A servo drives a lifting screw through one pair of spur gears, and you have the larger gear, on the screw.

The mating pinion has 30 teeth of module 1.5 and a pressure angle of 20°. Its axis is 67.5 mm from yours, and the pair must reduce 2:1. The screw's end is 12 mm in diameter with a 4 mm parallel key, of which 15 mm of straight flank lies within your gear. Take the face of the sprocket hub below as zero. The inner ring of the screw's bearing, 22 mm across, sits at 21 mm, and a nut clamps everything between the two. The housing gives a round room of 98 mm up to 15 mm, then only a 29 mm hole up to the bearing. A chain runs 1.2 mm below zero.

Torque is at most 11.5 Nm at 180 rpm, in both directions, greased and enclosed. Yearly need: 200.

Reducing 2:1 from 30 teeth gives 60 teeth of module 1.5: 90 mm pitch diameter and 93 mm over the tips, which clears the 98 mm room by 2.5 mm all round. The teeth are thinned by 0.05 mm, which with as much off the pinion's teeth gives 0.1 mm of backlash.

The teeth are 13 mm wide and start at zero. Above them a hub of 20 mm diameter and 8 mm length goes through the 29 mm hole and meets the bearing's inner ring, without touching the outer one. That makes up the 21 mm that the nut clamps.

11.5 Nm at 45 mm is 256 N on a tooth, or about 30 MPa at the root: 256 / (13 × 1.5 × 0.42). Tempered 42CrMo4 takes that without case hardening. The key's flank is loaded harder, with 1.9 kN on about 1.6 × 15 mm, or 80 MPa.

The blank is turned, the keyway broached right through, and the teeth hobbed. Chamfers at the bore help it onto the shaft.

The part in CadQuery (millimetres):

```python
"""Jack gear."""

import math
import cadquery as cq


def cos(degrees):
    return math.cos(math.radians(degrees))


def tan(degrees):
    return math.tan(math.radians(degrees))


LEAD_IN = 0.5
MOTOR_SHAFT = 19
JACK_M = 1.5
JACK_TEETH = 60
JACK_BACKLASH = 0.1
SERVO_SHAFT = 14
GEAR_W = 13
GEAR_BORE = 12
GEAR_HUB = (20, 8)
TURN_BORE = 25
KEYS = {GEAR_BORE: (4, 1.8, 4), SERVO_SHAFT: (5, 2.3, 5), MOTOR_SHAFT: (6, 2.8, 6), TURN_BORE: (8, 3.3, 7)}  # DIN 6885: width, depth in the hub, height


def gear_sketch(module, teeth, backlash):
    """Involute teeth of 20 degrees, the first one on +x."""
    pitch = module * teeth / 2
    base, root, tip = pitch * cos(20), pitch - 1.25 * module, pitch + module

    def flank(r, middle, side):
        roll = math.acos(min(base / r, 1))
        half = (math.pi * module - backlash) / (4 * pitch) + tan(20) - math.radians(20) - math.tan(roll) + roll
        return r * math.cos(middle + side * half), r * math.sin(middle + side * half)

    start, step = max(base, root), 2 * math.pi / teeth
    radii = [start + (tip - start) * (k / 5) ** 1.5 for k in range(6)]
    sketch = cq.Workplane("XY").moveTo(*flank(root, 0, -1))
    for middle in (k * step for k in range(teeth)):
        if start > root:
            sketch = sketch.lineTo(*flank(start, middle, -1))
        sketch = (
            sketch.spline([flank(r, middle, -1) for r in radii[1:]], includeCurrent=True)
            .threePointArc(flank(tip, middle, 0), flank(tip, middle, 1))
            .spline([flank(r, middle, 1) for r in radii[-2::-1]], includeCurrent=True)
        )
        if start > root:
            sketch = sketch.lineTo(*flank(root, middle, 1))
        sketch = sketch.threePointArc(flank(root, middle + step / 2, 0), flank(root, middle + step, -1))
    return sketch.close()


def keyway(bore, length):
    width, depth, _ = KEYS[bore]
    return cq.Workplane("XY").box(bore / 2 + depth, width, length, centered=(False, True, False))


gear = (
    gear_sketch(JACK_M, JACK_TEETH, JACK_BACKLASH)
    .extrude(GEAR_W)
    .union(cq.Workplane("XY").circle(GEAR_HUB[0] / 2).extrude(GEAR_W + GEAR_HUB[1]))
    .cut(cq.Workplane("XY").circle(GEAR_BORE / 2).extrude(GEAR_W + GEAR_HUB[1]))
)
gear = (
    gear.edges("%CIRCLE")
    .edges(cq.selectors.RadiusNthSelector(0))
    .chamfer(LEAD_IN)
    .cut(keyway(GEAR_BORE, GEAR_W + GEAR_HUB[1]))
)

result = gear
```
